Upright spindle shaft of a wafer coater; suction reaches the wafer through it. Heights from its lower end, mm.
- Vacuum lip seal, 8, at 4 to 9; encoder ring, bore 8.04, at 10 to 17.5.
- Bearing 6001 (12 x 8) at 27 to 35, floating.
- Motor magnet ring, bore 14, at 52 to 82, bonded.
- Bearing 6903 (17 x 7) at 96 to 103, locating.
- Slinger, bore 16.9, pressed on at 131 to 136.
- Lift-off hub from 158.5 to 181: bore cone 1 in 6, 11.98 at 165.5, narrowing upward; O-ring at 175. It is driven through slots 3.2 wide, at 163.
- Bearing and slinger go on from above, past whatever drives the hub.
- Passage at least 3.
- 7,000 rpm, 0.75 N m peak; 50 N sideways at 185. The hub carries the wafer's chuck, 0.47 kg together, and on the chuck lies a disc of up to 0.2 kg. Whirl must stay well above running speed.
- Solvent creeps down from above.
- 150 a year.

Strength is no problem. The highest stress is at the upper end of the magnet ring's seat, 14 thick: 50 N × 85.5 mm × 51 / 68.5 = 3,200 N mm, and over 265 mm³ that is 12 MPa. Stiffness decides, so the shaft stays 17 thick from the upper bearing right up to the hub; at 12 it would have a quarter of that stiffness.

A collar of 20 stands under the locating bearing, and a groove above takes a circlip. Two holes of 3 at height 163 take drive pins. They stop at radius 2.3, short of the bore, so pins 6 long span 16.6 and everything still passes over them.

The bore is 4 up to height 152, and 3 above, which leaves 0.8 of wall behind the pins. It is gun-drilled from both ends. The shaft is then turned on centres in that bore, so outside and bore agree and it starts near balance.

17-4PH resists the solvents and hardens by ageing at low heat, with little distortion. At about 44 HRC the seal's track wears slowly. Journals and cone are ground last, between the same centres.

The part in CadQuery (millimetres):

```python
"""Shaft. Hollow: vacuum reaches the chuck through it"""

import math
import cadquery as cq


def tan(degrees):
    return math.tan(math.radians(degrees))


C03, C05, C1 = 0.3, 0.5, 1  # chamfers
CHUCK_BORE = 3
TAPER = 6
TAPER_Z = 233.5
PIN_Z = 231
PIN_D = 3
PIN_ROOT = 2.3
SHAFT_Z, SHAFT_TOP_Z, SHAFT_BORE, CENTRE_D = 68, 248.5, 4, 5.5
BORE_STEP_Z = 220  # above it the shaft's bore is as narrow as the chuck's
JOURNAL_D, ROTOR_SEAT_D, COLLAR_D, TAIL_D, UNDERCUT = 12, 14, 20, 8, (1.1, 0.2)
SHANK_D, SHANK_TOP_Z = 17, 225  # from the upper bearing to the hub: with 0.2 kg on the chuck the first whirl lies above 9000 rpm
SLIP, BOND = 0.01, 0.02  # a side, off the inner part of a sliding and of a bonded fit
BEARING_W = 8
LOWER_BEARING_Z = 95
UPPER_BEARING_W = 7
UPPER_BEARING_Z = 164
CIRCLIP_GROOVE = (1.1, 0.4)
STATOR_Z = 120
STACK = 30


def relief(radius, shoulder, way, size):
    """The groove that a thread or a ground seat ends in, from its shoulder onward."""
    width, depth = size
    return [(radius - depth, shoulder), (radius - depth, shoulder + way * width), (radius, shoulder + way * width)]


def taper(z):
    """The radius of the shaft's cone, and of the hub's, at a level."""
    return JOURNAL_D / 2 - SLIP - (z - TAPER_Z) / TAPER / 2


TAIL_TOP_Z, LOWER_SHOULDER_Z, UPPER_SEAT_Z = LOWER_BEARING_Z - 1, LOWER_BEARING_Z + BEARING_W, UPPER_BEARING_Z + UPPER_BEARING_W
CENTRE_DEPTH = (CENTRE_D - SHAFT_BORE) / 2 / tan(30)
SHAFT_PROFILE = [  # journals k5, ground between the centres in both ends; the seal runs on the ground tail
    (SHAFT_BORE / 2, SHAFT_Z + CENTRE_DEPTH),
    (CENTRE_D / 2, SHAFT_Z),
    (TAIL_D / 2 - 0.5, SHAFT_Z),
    (TAIL_D / 2, SHAFT_Z + 1.5),
    *relief(TAIL_D / 2, TAIL_TOP_Z, -1, UNDERCUT)[::-1],
    (JOURNAL_D / 2 - 0.5, TAIL_TOP_Z),
    (JOURNAL_D / 2, LOWER_BEARING_Z),
    *relief(JOURNAL_D / 2, LOWER_SHOULDER_Z, -1, UNDERCUT)[::-1],
    (ROTOR_SEAT_D / 2 - BOND, LOWER_SHOULDER_Z),
    (ROTOR_SEAT_D / 2 - BOND, STATOR_Z + STACK),
    (COLLAR_D / 2 - C03, STATOR_Z + STACK),
    (COLLAR_D / 2, STATOR_Z + STACK + C03),
    (COLLAR_D / 2, UPPER_BEARING_Z - C03),
    (COLLAR_D / 2 - C03, UPPER_BEARING_Z),
    *relief(SHANK_D / 2, UPPER_BEARING_Z, 1, UNDERCUT),
    (SHANK_D / 2, UPPER_SEAT_Z),
    *relief(SHANK_D / 2 - SLIP, UPPER_SEAT_Z, 1, CIRCLIP_GROOVE),
    (SHANK_D / 2 - SLIP, SHANK_TOP_Z - C1),
    (SHANK_D / 2 - SLIP - C1, SHANK_TOP_Z),
    *relief(JOURNAL_D / 2 - SLIP, SHANK_TOP_Z, 1, UNDERCUT),
    (taper(TAPER_Z), TAPER_Z),
    (taper(SHAFT_TOP_Z - C05), SHAFT_TOP_Z - C05),
    (taper(SHAFT_TOP_Z) - C05, SHAFT_TOP_Z),
    (CENTRE_D / 2, SHAFT_TOP_Z),
    (CHUCK_BORE / 2, SHAFT_TOP_Z - (CENTRE_D - CHUCK_BORE) / 2 / tan(30)),
    (CHUCK_BORE / 2, BORE_STEP_Z),
    (SHAFT_BORE / 2, BORE_STEP_Z),
]

# the shaft's lower end is the piece's z = 0
result = (
    cq.Workplane("XZ", origin=(0, 0, -SHAFT_Z))
    .polyline(SHAFT_PROFILE)
    .close()
    .revolve(360, (0, 0, 0), (0, 1, 0))
)
for side in (1, -1):
    pin_hole = (
        cq.Workplane("YZ", origin=(side * PIN_ROOT, 0, PIN_Z - SHAFT_Z))
        .circle(PIN_D / 2)
        .extrude(side * JOURNAL_D)
    )
    result = result.cut(pin_hole)
```
